Close the rear end of a slim instrument holder on a dental robot, and mount its cable socket there. Datum: the end face of the holder's barrel, Z outward.

The barrel is Ø22, with an Ø20.04 pilot bore 2 mm deep and then an M20 x 0.75 thread, 7.6 deep in all. The motor inside has a Ø16 tail that ends at Z 2.5; a small plug in it stands out to Z 5.5. The M8 socket sits on the axis. It comes from inside, has an Ø11 collar 3 mm thick, and is held by a 13 mm nut outside. Its 60 mm leads are already plugged into the motor when this part goes on, and must not be twisted. They lie in a coil of about Ø13.

The only load is a tug on the cable, say 20 N. It is wiped with disinfectant all day. We need 60 a year.

The leads decide how it goes on. The cap screws into the barrel, but its Ø8.2 socket hole is plain, so the socket stands still while the cap turns round it. The nut fixes the socket afterwards.

The spigot is 6.5 mm long: 2 mm of plain Ø20 to centre it, then the fine thread. Inside, a Ø16.5 bore passes the motor's tail with 0.25 mm all round. Farther out it narrows to Ø15 for the coiled leads. The end wall starts at Z 17.5, which leaves 15 mm behind the tail, and is 2.5 mm thick.

Outside, the cap is Ø23 at the barrel and Ø18 at the end. With its 1 mm chamfer, that end still gives the nut's 15 mm corners a flat of Ø16.

A round cap needs a grip for tightening. There is one M3 hole in the side for a pin spanner, and a screw closes it afterwards.

It is turned from 303 bar, which threads cleanly and needs no coating.

CAD program (CadQuery, mm):

```python
"""Holder cap. It is screwed on round the socket, which stands still in the plain hole until its nut is tightened. The side screw stops the hole for the pin spanner.
Here the barrel's end face lies at z = -77, and outward is -z."""

import cadquery as cq

BARREL = (-77, 10)
BARREL_THREAD = (20, 0.75)
HOLDER_TOP = -97

MALE = 6.5
BARREL_SPIGOT = BARREL_THREAD[0] / 2
CAP_HOLE, CAP_ROOM, CAP_FLOOR, CAP_STEP, CAP_SCREW = 8.2, 15, HOLDER_TOP + 2.5, HOLDER_TOP + 12, (11, BARREL[0] - 5)  # the side screw's seat: x, z
HOLDER_CAP_PROFILE = [
    (CAP_HOLE / 2, HOLDER_TOP),
    (9 - 1, HOLDER_TOP),
    (9, HOLDER_TOP + 1),
    (9, BARREL[0] - 10),
    (11.5, BARREL[0] - 9),
    (11.5, BARREL[0] - 0.3),
    (11.5 - 0.3, BARREL[0]),
    (BARREL_SPIGOT, BARREL[0]),
    (BARREL_SPIGOT, BARREL[0] + MALE - 0.5),
    (BARREL_SPIGOT - 0.5, BARREL[0] + MALE),
    (8.25, BARREL[0] + MALE),
    (8.25, CAP_STEP),
    (CAP_ROOM / 2, CAP_STEP),
    (CAP_ROOM / 2, CAP_FLOOR),
    (CAP_HOLE / 2, CAP_FLOOR),
]

screw_seat = cq.Workplane("YZ", origin=(CAP_SCREW[0], 0, CAP_SCREW[1]))

result = (
    cq.Workplane("XZ")
    .polyline(HOLDER_CAP_PROFILE)
    .close()
    .revolve(360, (0, 0, 0), (0, 1, 0))
    .cut(screw_seat.circle(6 / 2).extrude(1))
    .cut(screw_seat.circle(3 / 2).extrude(-4))
)
```
